Where a wing widens toward the fuselage, its skins need a rib. The datum is the axis of the main spar tube, which the rib crosses squarely. Lengths are aft and heights up.

1. The spar tube is 42 mm in diameter. A 12 mm tube runs parallel to it at -90, 4 mm lower. Both are bonded to the rib.
2. The wing's outside runs from -163 to 214. It is highest, 28.8 mm, and lowest, -26.4 mm, at about -33. Aft it tapers to a sharp edge.
3. The skins are 1.3 mm thick and bonded to the rib's edge.
4. Control cables pass at 92, 4 mm below the datum, in a bush for a 12 mm hole.
5. The rib collects about 100 N of lift at 3.5 g.
6. We need 80 a year, and other ribs of the wing differ in outline.

Since each rib has its own outline and the numbers are small, I laser-cut it from sheet. Aluminium 6061-T6, 2 mm thick, is ample for 100 N and still gives the skins an edge to bond to. The outline lies 0.11 mm inside the skins, for the adhesive.

The rib stops 45 mm short of the trailing edge. There it is only about 8 mm high, and further aft it would be a sliver that supports nothing.

The tube holes have 0.3 mm on the diameter for epoxy. Two windows take out weight: 40 x 28 mm ahead of the spar and 50 x 23 mm behind it. They leave 11 to 12 mm of metal on both sides of the front window, and 6 mm between the rear window and the spar hole.

CAD program (CadQuery, mm):

```python
"""Fillet rib. y runs aft and z up; the spar tube's axis, the brief's datum, lies at y = -120, z = 4."""

import cadquery as cq

BOND = 0.15  # bond line
RIB_BOND = 0.11
SKIN_WALL = 1.3
SURFACE_CHORD = 62
SURFACE_EDGE = 0.8
SHROUD, SHROUD_HALF = -10, 9.8  # where the fixed skin ends, and its half thickness there
ROOT_ROWS = (
    (-520, -409, -190, 45, 30, 288),
    (-400, -353, -172, 40, 27, 210),
    (-300, -315, -162, 36, 24.5, 149),
    (-200, -285, -154, 33, 22.5, 98),
    (-100, -267, -149, 31.8, 21.5, 68),
    (0, -258, -146, 31, 21, SURFACE_CHORD),
)
SPAR_Y, SPAR_Z, DRAG_Y, WIRE_Y, WIRE_HOLE = -120, 4, -210, -28, 12
STUB = 42
DRAG_TUBE = 12
RIB_T = 2
ROOT_RIB_SHORT = 45  # how far short of the trailing edge the rib ends


def blend(rows, x):
    """The row at x, on curves that pass through the given rows and never overshoot them."""
    k = max(i for i, r in enumerate(rows[:-1]) if r[0] <= x)
    rates = [[(v - u) / (b[0] - a[0]) for u, v in zip(a, b)] for a, b in zip(rows, rows[1:])]
    slopes = [
        rates[0],
        *([2 * p * q / (p + q) if p * q > 0 else 0 for p, q in zip(a, b)] for a, b in zip(rates, rates[1:])),
        rates[-1],
    ]
    h = rows[k + 1][0] - rows[k][0]
    t = (x - rows[k][0]) / h
    return [
        (1 + 2 * t) * (1 - t) ** 2 * a + t * (1 - t) ** 2 * h * p + t * t * (3 - 2 * t) * b + t * t * (t - 1) * h * q
        for a, b, p, q in zip(rows[k], rows[k + 1], slopes[k], slopes[k + 1])
    ]


def foil(row, half, inset, end):
    """The upper (1) or lower (-1) side of an aerofoil, nose first: two Bezier curves that share a point, then a line to y = end."""
    _, nose, crest, above, below, tail = row
    _, _, usual_crest, usual_above, _, _ = ROOT_ROWS[-1]
    high, nose = (above if half > 0 else below) - inset, nose + inset
    wedge = (SURFACE_CHORD - SHROUD) * max(1, (tail - crest) / (SURFACE_CHORD - usual_crest))
    knee = (tail - wedge, SHROUD_HALF * max(1, above / usual_above) - inset)
    slope, run = (knee[1] + inset - SURFACE_EDGE / 2) / wedge, knee[0] - crest
    points = [
        (nose, 0),
        (nose + 0.03 * high, 0.55 * high - 0.6 * inset),
        (nose + 0.4 * (crest - nose), high),
        (crest, high),
        (crest + 0.35 * run, high),
        (knee[0] - 0.25 * run, knee[1] + 0.25 * run * slope),
        knee,
        (end, knee[1] - slope * (end - knee[0])),
    ]
    return [(y, half * z) for y, z in points]


def window(centre, size, radius):
    return (
        cq.Workplane("YZ")
        .box(*size, 2 * RIB_T)
        .edges("|X")
        .fillet(radius)
        .translate((0, *centre))
    )


x = -190  # place along the span
_, _, _, above, below, tail = blend(ROOT_ROWS, x)
end = tail - ROOT_RIB_SHORT

# What fits between the skins
row = blend(ROOT_ROWS, x + RIB_T / 2)
upper = foil(row, 1, SKIN_WALL + RIB_BOND, end)
lower = foil(row, -1, SKIN_WALL + RIB_BOND, end)[::-1]

result = (
    cq.Workplane("YZ", origin=(-RIB_T / 2, 0, 0))
    .moveTo(*upper[0])
    .bezier(upper[1:4], includeCurrent=True)
    .bezier(upper[4:7], includeCurrent=True)
    .lineTo(*upper[7])
    .lineTo(*lower[0])
    .lineTo(*lower[1])
    .bezier(lower[2:5], includeCurrent=True)
    .bezier(lower[5:8], includeCurrent=True)
    .close()
    .moveTo(SPAR_Y, SPAR_Z)
    .circle(STUB / 2 + BOND)
    .moveTo(WIRE_Y, 0)
    .circle(WIRE_HOLE / 2)
    .moveTo(DRAG_Y, 0)
    .circle(DRAG_TUBE / 2 + BOND)
    .extrude(RIB_T)
    .cut(window((-68, 2), (50, 0.42 * (above + below)), 6))
    .cut(window((SPAR_Y - 52, 4), (40, 0.5 * (above + below)), 8))
)
```
